A servo motor stands above a robot's elbow reducer and drives it through this part. Heights are from the reducer's output face, on the common axis.

- Motor: face at 206, shaft 22 mm across and 55 long, pointing down, with a 6 x 6 x 28 key.
- Reducer: three gears of module 1 with 54 teeth, centred 36 mm from the axis, from 5 to 17. The ratio to them is 3:1. The way through the reducer is 34 mm wide.
- A needle bearing for a 12 mm journal lies at -11 to -1.
- An oil seal for a 25 mm shaft sits at 92 to 100.
- The part goes in and out with the motor, from above, through the seal.
- Torque: 12 N m peak at up to 3,000 rpm, reversing all day, in grease.
- 100 a year.

A ratio of 3:1 against 54 teeth gives 18 teeth, 20 mm over the tips. The teeth therefore slip through the 25 mm seal without cutting it.

Twelve newton metres on a 9 mm radius is 1.3 kN, shared by three gears. That is about 440 N on a tooth 12 mm wide, reversing, so the part is 16MnCr5: turned, hobbed, case-hardened and ground.

The teeth hang more than 130 mm below the motor's shaft end. An 11.97 mm journal at the tip runs in the needle bearing and keeps them centred. A cone leads the teeth in between the three gears. Above them an 18 mm long neck, 15 mm across, gives the hob its run-out. At 12 N m it sees 18 MPa.

The hub is 40 mm across, keyed and held by an M6 set screw. Its bore's floor stops on the shaft's end, which sets the teeth's height.

The model, in build123d:

```python
"""Elbow pinion."""

import math
from dataclasses import dataclass
from build123d import *

UP = (0, 0, 1)
DOWN = (0, 0, -1)
FRONT = (-1, 0, 0)
NEAR = (0, -1, 0)
CUT = Mode.SUBTRACT
LEAD_IN = 1  # chamfer on bores and spigots
PITCH = {3: 0.5, 4: 0.7, 5: 0.8, 6: 1, 8: 1.25, 10: 1.5, 12: 1.75, 16: 2, 20: 2.5}
CLEARANCE = {3: 3.4, 4: 4.5, 5: 5.5, 6: 6.6, 8: 9, 10: 11, 12: 13.5, 16: 17.5, 20: 22}
HEAD = {3: 5.5, 4: 7, 5: 8.5, 6: 10, 8: 13, 10: 16, 12: 18, 16: 24, 20: 30}
COUNTERBORE = {5: 10, 6: 11, 8: 15, 10: 18, 12: 20, 16: 26}
PLUG_PITCH = 1
SMALL_DOWEL = (6, 20)
DOWEL_ROOM = 3
ZERO_PIN = (6, 8)  # at a joint's zero, a gauge with two pins enters a hole in each of its halves


@dataclass
class Holes:
    """A row of like holes: their mouths, the way out of the metal, and their size."""
    at: list
    out: tuple
    d: float
    depth: float
    through: bool = True
    pitch: float = 0
    reamed: bool = False
    sink: tuple = (0, 0)

    def seats(self, lift=0):
        """Where the screws' heads bear, z along the screw."""
        return [Plane(Vector(p) + Vector(self.out) * (lift - self.sink[1]), z_dir=self.out).location for p in self.at]

    def threads(self):
        return [{"male": False, "d": self.d, "pitch": self.pitch, "from": list(p), "to": list(Vector(p) - Vector(self.out) * self.depth)} for p in self.at]


def clear(m, at, out, depth, sunk=0):
    return Holes(at, out, CLEARANCE[m], depth, sink=(COUNTERBORE[m], sunk) if sunk else (0, 0))


def tapped(m, at, out, depth, through=False, pitch=None):
    return Holes(at, out, m, depth, through, pitch or PITCH[m])


def reamed(d, at, out, depth, through=False):
    return Holes(at, out, d, depth, through, reamed=True)


def dowelled(dowel, at, out, through=0):
    """Reamed holes for dowels: blind, or through a wall of the given thickness."""
    return reamed(dowel[0], at, out, through or dowel[1] / 2 + DOWEL_ROOM, bool(through))


def polar(r, *angles):
    return [(r * math.cos(math.radians(a)), r * math.sin(math.radians(a))) for a in angles]


def ring(r, count, first=0):
    return polar(r, *(first + 360 * k / count for k in range(count)))


def both(v, middle=0):
    return (middle - v, middle + v)


def on_z(z, spots):
    return [(x, y, z) for x, y in spots]


def radial(angle):
    return (*polar(1, angle)[0], 0)


def on_round(r, angle, *heights):
    """Mouths on a drum's side, and the way out of it."""
    return [(*polar(r, angle)[0], z) for z in heights], radial(angle)


def zero_hole(r, angle, z):
    return reamed(ZERO_PIN[0], *on_round(r, angle, z), ZERO_PIN[1])


FIRST_LINK = 700
ELBOW_POSE = 64


@dataclass(frozen=True)
class Motor:
    square: float
    pilot: float
    pcd: float
    screw: int
    flange: float
    frame: float  # heights of the stator frame, the brake housing and the encoder cap
    rear: float
    cap: float
    cap_d: float
    shaft: float
    shaft_l: float
    key: tuple
    stator_d: float
    rotor_d: float
    bearing: tuple
    tie: int
    plug: float
    torque: float
    boxed: bool = False  # the encoder's cap is as square as the frame

    @property
    def spots(self):
        return ring(self.pcd / 2, 4, 45)

    @property
    def tie_spots(self):
        return ring(0.52 * self.square, 4, 29)

    @property
    def key_z(self):
        return -self.shaft_l + 6 + self.key[2] / 2

    @property
    def sockets(self):
        """Power, brake and encoder: the foot of each socket on the -x side, and its thread."""
        room, apart = self.rear - self.frame, (0.2 if self.boxed else 0.14) * self.square
        return [((-self.square / 2, -apart, self.frame + 0.45 * room), self.plug),
                ((-self.square / 2, apart, self.frame + 0.72 * room), BRAKE_PLUG),
                ((-self.cap_d / 2, 0, self.cap - 12), SIGNAL_PLUG)]


SIGNAL_PLUG = 12
BRAKE_PLUG = 15
POWER_PLUG = 28
MID_MOTOR = Motor(130, 110, 145, 8, 12, 80, 150, 190, 76, 22, 55, (6, 6, 28), 104, 60, (25, 52, 15), 6, POWER_PLUG, 4.77)


@dataclass(frozen=True)
class Tube:
    d: float
    length: float
    wall: float
    neck: float  # diameter of the pockets' floor
    bore: float
    spigot: float
    pocket: float
    bolt_r: float
    screw: int

    @property
    def spots(self):
        """Four screws in each of the four pockets."""
        return polar(self.bolt_r, *(90 * k + a for k in range(4) for a in POCKET_ANGLES))

    @property
    def pin(self):
        return polar(self.bolt_r, 45)

    def holes(self, end):
        z, out = ((0, DOWN), (self.length, UP))[end]
        return clear(self.screw, on_z(z, self.spots), out, TUBE_FLANGE + SEAT_PAD + 1), reamed(PIN_D, on_z(z, self.pin), out, PIN_L / 2 + 3)

    def screw_seats(self, end):
        z, out = ((TUBE_FLANGE, UP), (self.length - TUBE_FLANGE, DOWN))[end]
        return clear(self.screw, on_z(z, self.spots), out, TUBE_FLANGE)

    def stub_holes(self, x, z, way=1):
        return (tapped(self.screw, [(x, way * u, z + v) for u, v in self.spots], (way, 0, 0), 18), reamed(PIN_D, [(x, u, z + v) for u, v in self.pin], (way, 0, 0), PIN_L / 2 + 3))

    @property
    def seat_cuts(self):
        """The flats behind a flange on which the heads bear: across the pocket from, to, and their height over the axis."""
        (u1, v1), (u2, v2), r = *polar(self.bolt_r, *POCKET_ANGLES[2:]), HEAD[self.screw] / 2 + 0.3
        return [(-v1 - r, v1 + r, u1 - r), (v2 - r, v2 + r, u2 - r), (-v2 - r, -v2 + r, u2 - r)]


POCKET_ANGLES = (-30, -10, 10, 30)
TUBE_FLANGE = 15
SEAT_PAD = 1.5
PIN_D = 8
PIN_L = 20
FIRST_START = 190
FIRST_END = 140
FIRST_Z = 1608
FIRST_TUBE = Tube(156, FIRST_LINK - FIRST_START - FIRST_END, 14, 114, 94, 106, 95, 66, 10)


@dataclass(frozen=True)
class Joint:
    motor: Motor
    tube: Tube
    face: float  # height of the reducer's output face; the sizes below are measured from it
    carrier: float
    length: float
    case: float
    flange_d: float
    flange: tuple
    pcd: float
    case_screws: tuple
    out_screws: tuple  # size, radius, and half the angle of each pair
    module: float
    ring: float  # bore of the O-ring on the output face
    d: float  # the housing
    bottom: float
    top: float
    mouth: float
    stub: float
    seal: tuple
    hub_d: float  # the pinion
    motor_z: float
    cycloid: tuple  # radius of the pin ring, of a pin, and the eccentricity
    pose: float  # of the case on the carrier

    @property
    def case_ring(self):
        """Bore and height of the O-ring between case and housing."""
        return self.case - 5, self.flange[1] + 8

    @property
    def web(self):
        return (self.length + 8, self.length + 24)

    @property
    def discs(self):
        middle = (self.length + 10) / 2
        return [(38.2, middle - 0.2), (middle + 0.2, self.length - 28.2)]

    @property
    def pillars(self):
        return 0.42 * self.cycloid[0], ring(0.62 * self.cycloid[0], 3, 60)

    @property
    def case_spots(self):
        return ring(self.pcd / 2, self.case_screws[1], 180 / self.case_screws[1])

    @property
    def out_spots(self):
        return polar(self.out_screws[1], *(a for k in range(3) for a in both(self.out_screws[2], 60 + 120 * k)))

    @property
    def crank_spots(self):
        return ring(self.module * (PINION_TEETH + SPUR_TEETH) / 2, 3)

    @property
    def case_holes(self):
        return clear(self.case_screws[0], on_z(self.flange[0], self.case_spots), DOWN, self.flange[1] - self.flange[0])

    @property
    def out_holes(self):
        return tapped(self.out_screws[0], on_z(0, self.out_spots), DOWN, 1.6 * self.out_screws[0])

    @property
    def seat_holes(self):
        return tapped(self.case_screws[0], on_z(self.flange[1], self.case_spots), DOWN, 2 * self.case_screws[0] + 1)

    @property
    def out_pin(self):
        """Clocks the carrier, between a pair of its screws."""
        return polar(self.out_screws[1], 60)

    @property
    def case_pin(self):
        """Clocks the case in its housing."""
        return dowelled(SMALL_DOWEL, [(self.pcd / 2, 0, self.flange[1])], DOWN)

    @property
    def stub_holes(self):
        return self.tube.stub_holes(self.stub, FIRST_Z - self.face, 1 if self.stub > 0 else -1)

    @property
    def grease_port(self):
        return tapped(8, [(0, -self.d / 2, self.length + 1)], NEAR, (self.d - self.case) / 2 + 1, True, PLUG_PITCH)

    @property
    def zero_hole(self):
        return zero_hole(self.d / 2, -90, self.flange[1] + 12)

    @property
    def shaft_end(self):
        return self.motor_z - self.motor.shaft_l

    @property
    def pinion_top(self):
        return self.shaft_end + self.motor.key[2] + 6

    @property
    def grub_hole(self):
        return tapped(6, [(-self.hub_d / 2, 0, self.motor_z + self.motor.key_z)], FRONT, (self.hub_d - self.motor.shaft) / 2 + 1, True)


PINION_TEETH = 18
SPUR_TEETH = 54
GEAR_Z = (5, 17)
BACKLASH = 0.08
PINION_NECK = 18
CHIP_ROOM = 5
NEEDLE = (12, 16, 10)
NEEDLE_PLAY = 0.03
PINION_TIP = -12.5
TOOTH_START = 1.5
ELBOW = Joint(MID_MOTOR, FIRST_TUBE, 1494, 160, 84, 190, 222, (22, 42), 206, (8, 16), (12, 59, 16), 1, 144, 238, 8, 206, MID_MOTOR.pilot, -FIRST_END, (25, 47, 8), 40, 206, (77, 3, 1.2), -ELBOW_POSE)


def block(xs, ys, zs, r=0, mode=Mode.ADD):
    """A block between limits, its upright corners rounded by r."""
    with BuildSketch(Plane.XY.offset(zs[0])) as plan:
        with Locations((sum(xs) / 2, sum(ys) / 2)):
            RectangleRounded(xs[1] - xs[0], ys[1] - ys[0], r) if r else Rectangle(xs[1] - xs[0], ys[1] - ys[0])
    extrude(plan.sketch, zs[1] - zs[0], mode=mode)


def rod(d, start, way, length, mode=Mode.ADD):
    with Locations(Plane(start, z_dir=way)):
        Cylinder(d / 2, length, align=(Align.CENTER, Align.CENTER, Align.MIN), mode=mode)


def disc(d, z0, z1, mode=Mode.ADD):
    rod(d, (0, 0, z0), UP, z1 - z0, mode)


def outline(points, plane=Plane.XY):
    """A closed outline; a point's third figure rounds that corner."""
    with BuildSketch(plane) as sketch:
        Polygon(*(p[:2] for p in points), align=None)
        for p in points:
            if len(p) > 2 and p[2]:
                fillet(sketch.vertices().sort_by_distance((*p[:2], 0))[0], p[2])
    return sketch.sketch


def turned(profile, mode=Mode.ADD, at=Plane.XY):
    """A body of revolution from (radius, height) points."""
    revolve(outline(profile, Plane(at.origin, x_dir=at.x_dir, z_dir=-at.y_dir)), Axis(at.origin, at.z_dir), mode=mode)


def seat(d, depth, mouth, out, lead=LEAD_IN):
    """A machined bore with its lead-in."""
    turned([(0, 0), (d / 2 + lead, 0), (d / 2, -lead), (d / 2, -depth), (0, -depth)], CUT, Plane(mouth, z_dir=out))


def drill(*rows):
    """Cuts rows of holes; a blind thread has its core hole three pitches deeper."""
    for row in rows:
        steps = [(row.d, row.depth), row.sink]
        if row.pitch and not row.through:
            steps.append((row.d - row.pitch, row.depth + 3 * row.pitch))
        with Locations(*(Plane(p, z_dir=row.out) for p in row.at)):
            for d, depth in steps:
                if d:
                    Cylinder(d / 2, depth, align=(Align.CENTER, Align.CENTER, Align.MAX), mode=CUT)


def keyway(shaft, key, z0, z1):
    """The groove of a hub on the +x side, DIN 6885."""
    block((0, shaft / 2 + key_proud(key) + 0.3), both(key[0] / 2), (z0, z1), mode=CUT)


def key_proud(key):
    return {8: 3, 7: 3, 6: 2.5}[key[1]]


def gear_outline(module, teeth, z, turn=0):
    """Involute teeth of 20 degrees, a tooth on +x before the turn."""
    pitch_r, alpha = module * teeth / 2, math.radians(20)
    base, tip, root = pitch_r * math.cos(alpha), pitch_r + module, pitch_r - 1.25 * module
    involute = lambda r: math.tan(a := math.acos(min(base / r, 1))) - a
    half = lambda r: math.degrees((math.pi * module / 2 - BACKLASH) / (2 * pitch_r) + involute(pitch_r) - involute(r))
    radii = (max(base, root + 0.3 * module), pitch_r, tip)
    with BuildSketch(Plane.XY.offset(z)) as sketch:
        with BuildLine():
            for k in range(teeth):
                a, step = turn + 360 * k / teeth, 360 / teeth
                rise, fall = ([polar(r, a + way * half(r))[0] for r in radii] for way in (-1, 1))
                foot = half(radii[0]) + math.degrees(0.1 * module / root)
                ThreePointArc(*rise)
                Line(rise[-1], fall[-1])
                ThreePointArc(*fall)
                Polyline(fall[0], *polar(root, a + foot, a + step - foot), *polar(radii[0], a + step - half(radii[0])))
        make_face()
    return sketch.sketch


def pinion_nose(j):
    """The pinion's blank from its tip to its teeth: the journal, and the cone that leads the teeth in between the three gears."""
    journal, neck, tip = (NEEDLE[0] - NEEDLE_PLAY) / 2, j.module * (PINION_TEETH / 2 - 1.5), j.module * (PINION_TEETH / 2 + 1)
    return [(journal - LEAD_IN, PINION_TIP), (journal, PINION_TIP + 2 * LEAD_IN), (journal, TOOTH_START), (neck, TOOTH_START), (tip, TOOTH_START + tip - neck)]


def pinion_profile(j):
    """The pinion's blank from its teeth up: the hob's run-out, shank, seal land, hub."""
    (neck, _), (tip, _), land, hub = *pinion_nose(j)[-2:], j.seal[0] / 2, j.hub_d / 2
    z1, foot = GEAR_Z[1] + 1, j.shaft_end - 12
    return [(neck, z1), (neck, z1 + PINION_NECK), (tip, z1 + PINION_NECK), (tip, j.length - 8), (land, j.length), (land, foot), (hub - 1, foot), (hub, foot + 1), (hub, j.pinion_top - 1), (hub - 1, j.pinion_top)]


def way(frame, direction):
    return [round(v, 4) for v in (frame * Pos(*direction)).position - frame.position]


j = ELBOW

m, (*journal, (neck, z0), (tip, _)), shank = j.motor, pinion_nose(j), pinion_profile(j)
with BuildPart() as gear:
    extrude(gear_outline(j.module, PINION_TEETH, z0), shank[0][1] - z0)
    turned([(neck, z0), (tip + 1, z0), (tip + 1, z0 + tip + 1 - neck)], CUT)
    turned([(0, PINION_TIP), *journal, (0, z0)])
    turned([(0, shank[0][1]), *shank, (0, j.pinion_top)])
    seat(m.shaft, j.pinion_top - j.shaft_end, (0, 0, j.pinion_top), UP)  # its floor stops on the shaft's end
    disc(m.shaft + 8, j.shaft_end, j.shaft_end + CHIP_ROOM, CUT)
    keyway(m.shaft, m.key, j.shaft_end + CHIP_ROOM, j.pinion_top)
    drill(j.grub_hole)

result = gear.part
```
